A rotary wafer stage turns on two 30 x 55 x 13 mm angular-contact bearings, set apart back to back. This piece separates their inner rings on a fixed 30 mm post.

The outer rings sit against two shoulders in an aluminium hub, nominally 51 mm apart; each hub is measured. The bearings have their light preload ground in. It comes out right only if the inner rings are held as far apart as that hub's shoulders, within 0.002 mm. A nut at 15 N m then closes the stack, about 2.5 kN.

The inner rings' faces reach out to 38 mm diameter. The hub's bore between the shoulders is 49 mm and turns around the piece. Annual need: 150, each kept with its hub.

No turning tolerance gives 0.002 mm against a hub that varies. So the length is made to measure: the ring is turned from 303 stainless tube, then both ends are ground to the distance found in its own hub, nominally 51 mm, plus 0.002 mm for what the nut takes up.

The rest is a plain ring, which keeps the ends easy to grind parallel. The bore is 30.1 mm, so it slides down the post without steering the bearings. The outside is 36 mm. It bears on the inner rings alone, inside their 38 mm faces, and leaves 6.5 mm to the turning hub.

The end area is π/4 x (36² − 30.1²) = 306 mm², so 2.5 kN presses with only 8 MPa. At 193 GPa that still shortens the ring by 8.2 / 193 000 x 51 = 0.002 mm, as much as the whole tolerance. Hence the 0.002 mm that is added in grinding: under the nut the ring then comes to the hub's own distance. The price of this method is that spacer and hub are a pair: neither can be replaced alone.

The model, in CadQuery:

```python
"""Bearing spacer. Ground to the measured distance of its own hub's shoulders plus 0.002, within 0.002, and kept with that hub:
the nut, at 15 N m, presses it shorter by the added 0.002 and closes the pair to the preload that is ground into it."""

import cadquery as cq

HUB_BEARING = (30, 55, 13)
HUB_BEARINGS_Z = (106, 170)
POST_SHOULDER_D = 36


def make_ring(bore, d, length):
    """A washer, spacer or sleeve."""
    return cq.Workplane("XY").circle(d / 2).circle(bore / 2).extrude(length)


bore, _, width = HUB_BEARING

result = make_ring(bore + 0.1, POST_SHOULDER_D, HUB_BEARINGS_Z[1] - HUB_BEARINGS_Z[0] - width)
```
